- Takes the drive from a 400 W servo motor to the gear that rolls a robot's forearm.
- All distances run from the motor's flange face.
- Shaft: 14 mm diameter, shoulder at 6 mm, end at 30 mm; 5 × 5 × 14 mm key; end screw with a 20 mm washer.
- Meshes with a wheel of module 1, 20°, 60 teeth, 50 mm away, whose teeth lie from 16 to 30 mm.
- Must enter through a 50 mm bore, fixed to the motor.
- 1.27 N m continuous, 3.2 N m peak, up to 4,500 rpm in both directions.
- Greased and enclosed.
- Yearly need: 150.

The tooth count follows from the wheel: 2 × 50 / 1 − 60 = 40 teeth. The tip circle is about 42 mm and clears the 50 mm bore.

Load hardly matters here. The peak tooth force is 3.2 / 0.02 = 160 N, and the root stress over the 14 mm of shared width is 160 / (14 × 1 × 0.389) ≈ 29 MPa. Speed and constant reversing do matter, so I use 16MnCr5 with hobbed, case-hardened teeth and a ground bore.

The teeth are 16 mm long, 1 mm more than the wheel's at each end, so a small axial error loses no contact. A 24 mm hub reaches back 9 mm to the shaft's shoulder and leaves 2.7 mm of steel over the keyway. The far face stands 1 mm past the shaft's end, which lets the washer pull the pinion tight.

CAD program (CadQuery, mm):

```python
"""J4 pinion. The motor's flange face lies at z = 25, and its shaft points along +z."""

import math
import cadquery as cq

LEAD = 0.5  # lead-in chamfer
SHAFT, SHOULDER = 14, 6  # 400 W, J4
KEY = 5  # DIN 6885: width
KEYWAY = 9.3  # the hub's groove, from the axis
BARREL_REAR = 25
MODULE, TEETH, BACKLASH = 1, 40, 0.06
GEAR_START, GEAR_END = 40, 56
START = BARREL_REAR + SHOULDER
HUB_R = 24 / 2
TIP_R = 41.9 / 2
BORE_R = SHAFT / 2


def polar(radius, angle):
    return radius * math.cos(math.radians(angle)), radius * math.sin(math.radians(angle))


def tooth_flank(module, teeth, backlash):
    """(radius, half angle) along an involute flank of 20 degrees, from the root to the tip."""
    pitch = module * teeth / 2
    base, root, tip = pitch * math.cos(math.radians(20)), pitch - 1.25 * module, pitch + module
    involute = lambda r: math.tan(a := math.acos(min(base / r, 1))) - a
    half = (math.pi * module / 2 - backlash) / (2 * pitch) + involute(pitch)
    return [(r, math.degrees(half - involute(r))) for r in (root, pitch, tip)]


def gear_outline(module, teeth, backlash):
    """A spur gear with a tooth on +x."""
    (root, foot), (pitch, middle), (tip, land) = tooth_flank(module, teeth, backlash)
    step = 360 / teeth
    outline = cq.Workplane("XY", origin=(0, 0, GEAR_START)).moveTo(*polar(root, -foot))
    for a in (k * step for k in range(teeth)):
        outline = (
            outline.threePointArc(polar(pitch, a - middle), polar(tip, a - land))
            .threePointArc(polar(tip, a), polar(tip, a + land))
            .threePointArc(polar(pitch, a + middle), polar(root, a + foot))
            .threePointArc(polar(root, a + step / 2), polar(root, a + step - foot))
        )
    return outline.close()


def toothed():
    """The teeth, and the room of the blank's hub on either side: what hobbing leaves."""
    root = MODULE * (TEETH - 2.6)
    hub = cq.Workplane("XY", origin=(0, 0, START)).circle(root / 2).extrude(GEAR_END - START)
    return gear_outline(MODULE, TEETH, BACKLASH).extrude(GEAR_END - GEAR_START).union(hub)


blank = (
    cq.Workplane("XZ")
    .polyline([
        (HUB_R - LEAD, START),
        (HUB_R, START + LEAD),
        (HUB_R, GEAR_START),
        (TIP_R - LEAD, GEAR_START),
        (TIP_R, GEAR_START + LEAD),
        (TIP_R, GEAR_END - LEAD),
        (TIP_R - LEAD, GEAR_END),
        (BORE_R + LEAD, GEAR_END),
        (BORE_R, GEAR_END - LEAD),
        (BORE_R, START + LEAD),
        (BORE_R + LEAD, START),
    ])
    .close()
    .revolve(360, (0, 0, 0), (0, 1, 0))
)

keyway = cq.Workplane("XY", origin=(0, 0, BARREL_REAR)).box(
    KEYWAY, KEY, GEAR_END - BARREL_REAR, centered=(False, True, False)
)

result = blank.intersect(toothed()).cut(keyway)
```
